A 400 W servomotor drives a robot's roll axis by a toothed belt, and this part joins the motor to the elbow's rear cover and lets the belt be tensioned by moving the motor 2 mm either way along the line between the pulleys. The motor has a 60 mm square flange, a pilot of 50 mm diameter and 3 mm height, and four clearance holes for M4 on a 70 mm circle; the cover has a 54 mm opening for the pulley, holes for the tips of the motor's screws, and two M4 threads 39 mm each side of the motor's centre, square to the direction of movement. At peak torque the belt pulls with about 200 N, and 1,000 pieces a year are wanted.

The motor must slide, then stay put. A flat steel plate with two slots does both, and laser cutting makes outline, pilot hole and slots in one pass. It is zinc plated, because paint would creep under the clamped faces.

The plate follows the motor's 60 mm square and has two rounded ears, 92 mm over all. The ears put the slots 39 mm out, so an M4 head clears the motor's side by 5.5 mm. Each slot is 4.5 mm wide and 8.5 mm long, which gives the 2 mm each way.

A 50.3 mm hole centres the motor on its pilot. The four motor screws end in threads in the plate; at 4.76 mm thick it gives them more than one diameter.

Two screws at a modest 2 kN each hold 2 × 2,000 × 0.12 = 480 N by friction, over twice the belt's pull.

CAD program (CadQuery, mm):

```python
"""Roll motor plate."""

import math
import cadquery as cq

CLEARANCE = {3: 3.4, 4: 4.5, 5: 5.5, 6: 6.6, 8: 9, 16: 18}
GAUGE = {3: 3.04, 4: 4.76}  # sheet that gives a screw of that size one diameter of thread


def polar(radius, angle, u=0, v=0):
    return u + radius * math.cos(math.radians(angle)), v + radius * math.sin(math.radians(angle))


def circle_of(diameter, count, start=0):
    return [polar(diameter / 2, start + 360 * k / count) for k in range(count)]


def oblong(u0, u1, v0, v1, r):
    return [(u0 + r, v0 + r, r), (u1 - r, v0 + r, r), (u1 - r, v1 - r, r), (u0 + r, v1 - r, r)]


ROLL_MOTOR = {
    "name": "AC servomotor 200 V 400 W, 1.27 N m, with 24 V brake 1.27 N m and absolute encoder",
    "side": 60,
    "pilot": 50,
    "circle": 70,
    "m": 4,
}

ROLL_EARS = [(0, -39), (0, 39)]
TENSION = 2


def tangents(circles):
    """The straight lines between the circles of an outline."""
    lines = []
    for (u0, v0, r0), (u1, v1, r1) in zip(circles, [*circles[1:], circles[0]]):
        out = math.degrees(math.atan2(v1 - v0, u1 - u0) - math.acos((r0 - r1) / math.hypot(u1 - u0, v1 - v0)))
        lines.append((polar(r0, out, u0, v0), polar(r1, out, u1, v1)))
    return lines


def outline(circles):
    lines = tangents(circles)
    sketch = cq.Workplane("XY").moveTo(*lines[0][0])
    for (_, end), (after, _) in zip(lines, [*lines[1:], lines[0]]):
        sketch = sketch.lineTo(*end).tangentArcPoint(after, relative=False)
    return sketch.close()


def motor_plate_cuts(motor, ears):
    """Outline and openings: the motor's pilot centres the plate, and the slots let it slide to tension the belt."""
    half = motor["side"] / 2
    corners = oblong(-half, half, -half, half, 3) + [(u, v, 7) for u, v in ears]
    slot = (2 * TENSION + CLEARANCE[4], CLEARANCE[4])
    return sorted(corners, key=lambda c: math.atan2(c[1], c[0])), slot, motor["pilot"] / 2 + 0.15


motor = ROLL_MOTOR
ears = ROLL_EARS

(edge, slot, pilot), thickness = motor_plate_cuts(motor, ears), GAUGE[motor["m"]]
plate = (
    outline(edge)
    .pushPoints(ears)
    .slot2D(*slot)
    .pushPoints([(0, 0)])
    .circle(pilot)
    .pushPoints(circle_of(motor["circle"], 4, 45))
    .circle(motor["m"] / 2)
    .extrude(thickness)
)

result = plate
```
